On a manipulator's clamp, a compact air cylinder draws the moving jaw shut. This part carries that cylinder beside the clamp's upright body. The cylinder's axis is the datum.

- The cylinder hangs underneath: case 115 mm square, four M10 threads, 20 deep, on an 89 mm square. Its 25 mm rod passes upward.
- The body is a 60 mm square tube with 16 mm corner radii, its centre at x -10, y 92. The part is welded to it.
- Closing the jaw pulls the cylinder upward with 4.9 kN at every grip, hundreds of times a shift.
- The cylinder must stay square to the body under load.

60 a year, indoors, painted.

The grip's force acts 62 mm from the body's face, and it returns with every ring, so I keep the stress at the weld low. 4.9 kN x 62 mm = 304 Nm. A plate 120 wide and 20 thick has a modulus of 8,000 mm³, which gives about 38 MPa.

Butting the plate against one face of the tube would load that thin wall alone. So the plate wraps the body: a 60.4 mm square window with matching corners slides over it, with a rim that is nowhere narrower than about 16 mm. It is then welded round the whole tube, and the far walls share the load.

Underneath, the cylinder's case stands only 4.5 mm from the tube, and a usual 5 mm fillet there would hold it off the plate and out of square. So the window's lower edge has a 5 mm bevel all round, which takes the weld into the plate. It narrows the rim to about 11 mm at the underside until the weld fills it. Toward the cylinder the weld is ground flush, because the case covers its last 0.7 mm.

It is laser-cut S355, bevelled at the window and drilled in a jig. Four 11 mm holes take the cylinder's screws from above, and a 32 mm hole clears the rod. Large radii lead from the square over the cylinder into the narrower rim.

CAD program (CadQuery, mm):

```python
"""Clamp shelf. About the clamp cylinder. It wraps the body and is welded all round."""

import cadquery as cq

CLEAR = {4: 4.5, 5: 5.5, 6: 6.6, 8: 9, 10: 11, 12: 13.5, 14: 15.5, 16: 16.5, 20: 21}  # ISO 273 medium up to 14; the last two are closer
SLIP = 0.4  # on a cut hole that takes a part to be welded
TILT_TIES = 89
BODY = 60
BODY_WALL = 8
BODY_X = 80
CLAMP_AT = (90, -92)
CLAMP_SHELF_T = 20
SHELF_RIM = 16
WINDOW_BEVEL = 5  # takes the lower weld, which is ground flush under the cylinder's case


x, y, r = BODY_X - CLAMP_AT[0], -CLAMP_AT[1], BODY / 2 + SHELF_RIM

window = (
    cq.Workplane("XY")
    .center(x, y)
    .rect(BODY + SLIP, BODY + SLIP)
    .extrude(CLAMP_SHELF_T)
    .edges("|Z")
    .fillet(2 * BODY_WALL)
)

result = (
    cq.Workplane("XY")
    .polyline([(-60, -60), (60, -60), (60, y - BODY / 2), (x + r, y + r), (x - r, y + r), (-60, y - BODY / 2)])
    .close()
    .extrude(CLAMP_SHELF_T)
    .edges("|Z and (not (<Y or >Y))")
    .fillet(30)
    .edges("|Z and <Y")
    .fillet(12)
    .edges("|Z and >Y")
    .fillet(24)
    .cut(window)
    .faces(">Z")
    .workplane(origin=(0, 0, 0))
    .hole(32)
    .faces(">Z")
    .workplane(origin=(0, 0, 0))
    .rect(TILT_TIES, TILT_TIES, forConstruction=True)
    .vertices()
    .hole(CLEAR[10])
    .edges(cq.selectors.BoxSelector((x - BODY / 2 - 1, y - BODY / 2 - 1, -1), (x + BODY / 2 + 1, y + BODY / 2 + 1, 1)))
    .chamfer(WINDOW_BEVEL)  # the window's lower edge
)
```
